Design the piston of a double-acting air cylinder that works a gripper's jaws. 600 a year, greased once at assembly.

Take heights from the lower stop. The bore is 100 and the upper stop lies at 27; the travel is 12. The lower stop has a well in its middle, 20 across and 8 deep. Air enters 45 from the axis below and 46.5 above, and must reach the whole face from either stop.

The rod is 29.96 across. With the piston down its end stands at 9, with an M10 thread in the centre and a 3 mm dowel, 11.8 off the axis at 270°, projecting 2.5. At 0.7 MPa the piston pushes the rod with 5.5 kN and pulls it with 5.0 kN.

It carries two magnets, 10 × 5, which must face switches outside the bore at 190° and 350°. It goes in from below and must be held from turning while it is bolted on.

Stops 27 apart and a travel of 12 leave 15 mm of height: a 13 mm disc with a hub 48 across and 1 high on each side. Only the hubs touch the stops, so air spreads at once over the rest.

It is turned from 6061-T6 and hard anodised, all but the rod's seat. At 99.6 across, the metal stays off the bore; a split guide ring does the guiding. The seal groove, 94.8 at its root, squeezes a 3 mm O-ring by about 12%.

The rod sits 6 deep. A small O-ring at its end stops air leaking past the bolt, in a groove with two walls because the pressure comes from either side. At 25 N m an M10 bolt clamps with about 12.5 kN, or 118 MPa under its head, which this alloy bears.

The magnets sit in pockets 42 from the axis, just inside the guide ring's groove. The dowel keeps them facing the switches. Two M5 threads underneath hold, turn and pull the piston.

The model, in build123d:

```python
"""Piston. z = 0 is the lower stop"""

from math import cos, radians, sin, tan
from build123d import *

JAW_ANGLES = (270, 30, 150)
FLAT_ANGLES = (90, 210, 330)
CHANNEL_TURN = 15  # from a side flat to its switch channel
CHANNEL_ANGLES = (FLAT_ANGLES[2] + CHANNEL_TURN, FLAT_ANGLES[1] - CHANNEL_TURN)
PIN_ANGLE = JAW_ANGLES[0]  # the rod's dowel
REARWARD = (1, -1)  # the side of each channel that lies to the rear
BORE_D = 100  # H8 when coated and honed
ROD_D = 30
RING_PLAY = 0.1  # guide ring in the bore, off the root of its groove; the piston's coat and the honing about cancel
EDGE = 0.5  # chamfers and lead-ins
BREAK = 0.3  # small chamfers, mouths of holes
M5 = (5, 0.8, 4.2)
DRILL_POINT, JIG_POINT = 140, 118  # on lathe and mill, and in a jig
PISTON_D, PISTON_T = 99.6, 13
HUB_D, HUB_H = 48, 1  # a stop on each face
PISTON_H = PISTON_T + 2 * HUB_H
SEAL_GROOVE_D, SEAL_GROOVE_W, SEAL_GROOVE_Z = 94.8, 4, 3.5  # stretches the ring by 2% and squeezes it by 12%
GUIDE_RING_T, GUIDE_GROOVE_W, GUIDE_GROOVE_Z = 1.5, 4, 8.8
GUIDE_GROOVE_D = BORE_D - 2 * GUIDE_RING_T - RING_PLAY
ROD_SEAT_DEPTH = 6  # H7 and left bare; 4 of it centre the piston
JOINT_RING = (14, 1.5)
JOINT_GROOVE_W, JOINT_GROOVE_DEPTH = 2, 1.1  # walled on both sides, as the pressure comes from either
BOLT_HOLE_D, BOLT_SEAT_D, BOLT_SEAT_DEPTH = 11, 18, 3  # for ISO 4762 M10
ROD_PIN_R = 11.8
ROD_PIN_OUT = 3
ROD_PIN_HOLE_D = 3.1  # a slip fit in the piston
PULLER_PITCH, PULLER_TAPPED, PULLER_DRILLED = 64, 6.5, 9  # two M5 in line with the dowel, to hold, clock and pull the piston
MAGNET_R = 42
MAGNET_TURN = 5  # from a channel to its rear groove, which lies clear of the steel mounting bolt
MAGNET_ANGLES = [a + rear * MAGNET_TURN for a, rear in zip(CHANNEL_ANGLES, REARWARD)]
MAGNET_SEAT_D, MAGNET_SEAT_DEPTH = 10.1, 5.2
DOWN = (Align.CENTER, Align.CENTER, Align.MAX)


def polar(r, angle, across=0):
    """The point r out along a direction, and across to its left."""
    a = radians(angle)
    return r * cos(a) - across * sin(a), r * sin(a) + across * cos(a)


def turned(angles):
    """One place for each direction about the axis."""
    return Locations(*[Rot(0, 0, a) for a in angles])


def point_length(d, point=DRILL_POINT):
    return d / 2 / tan(radians(point / 2))


def mouth(d):
    """Chamfers the mouth of a hole at the current places."""
    Cone(d / 2, d / 2 + BREAK, BREAK, align=DOWN, mode=Mode.SUBTRACT)


def drilled(d, depth, point=DRILL_POINT):
    """A blind hole with its drill point at the current places."""
    Cylinder(d / 2, depth, align=DOWN, mode=Mode.SUBTRACT)
    with Locations((0, 0, -depth)):
        Cone(0, d / 2, point_length(d, point), align=DOWN, mode=Mode.SUBTRACT)


def tapped(thread, depth, drill_depth, point=DRILL_POINT):
    """A blind tapped hole at the current places."""
    major, _, core = thread
    drilled(core, drill_depth, point)
    Cylinder(major / 2, depth, align=DOWN, mode=Mode.SUBTRACT)
    mouth(major)


def puller_plane(side):
    """The mouth of a thread in the piston's underside"""
    return Plane(origin=(*polar(side * PULLER_PITCH / 2, PIN_ANGLE), HUB_H), z_dir=(0, 0, -1))


rim, low, high, seat = PISTON_D / 2, HUB_H, HUB_H + PISTON_T, PISTON_H - ROD_SEAT_DEPTH
with BuildPart() as piston:
    with BuildSketch(Plane.XZ):
        Polygon((BOLT_SEAT_D / 2, 0), (HUB_D / 2, 0), (HUB_D / 2, low), (rim - EDGE, low), (rim, low + EDGE),
                (rim, high - EDGE), (rim - EDGE, high), (HUB_D / 2, high), (HUB_D / 2, PISTON_H),
                (ROD_D / 2 + EDGE, PISTON_H), (ROD_D / 2, PISTON_H - EDGE), (ROD_D / 2, seat), (BOLT_HOLE_D / 2, seat),
                (BOLT_HOLE_D / 2, BOLT_SEAT_DEPTH), (BOLT_SEAT_D / 2, BOLT_SEAT_DEPTH), align=None)
        for root, z, width in ((SEAL_GROOVE_D, SEAL_GROOVE_Z, SEAL_GROOVE_W), (GUIDE_GROOVE_D, GUIDE_GROOVE_Z, GUIDE_GROOVE_W)):
            with Locations((root / 2, z)):
                Rectangle(rim, width, align=Align.MIN, mode=Mode.SUBTRACT)
        with Locations((JOINT_RING[0] / 2, seat - JOINT_GROOVE_DEPTH)):
            Rectangle(JOINT_GROOVE_W, JOINT_GROOVE_DEPTH, align=Align.MIN, mode=Mode.SUBTRACT)
    revolve(axis=Axis.Z)

    # The dowel keeps the magnets facing the switches
    with turned(MAGNET_ANGLES), Locations((MAGNET_R, 0, high)):
        Cylinder(MAGNET_SEAT_D / 2, MAGNET_SEAT_DEPTH, align=DOWN, mode=Mode.SUBTRACT)
    with Locations((*polar(ROD_PIN_R, PIN_ANGLE), seat)):
        drilled(ROD_PIN_HOLE_D, ROD_PIN_OUT)
        mouth(ROD_PIN_HOLE_D)
    with Locations(*map(puller_plane, (-1, 1))):
        tapped(M5, PULLER_TAPPED, PULLER_DRILLED, JIG_POINT)

result = piston.part
```
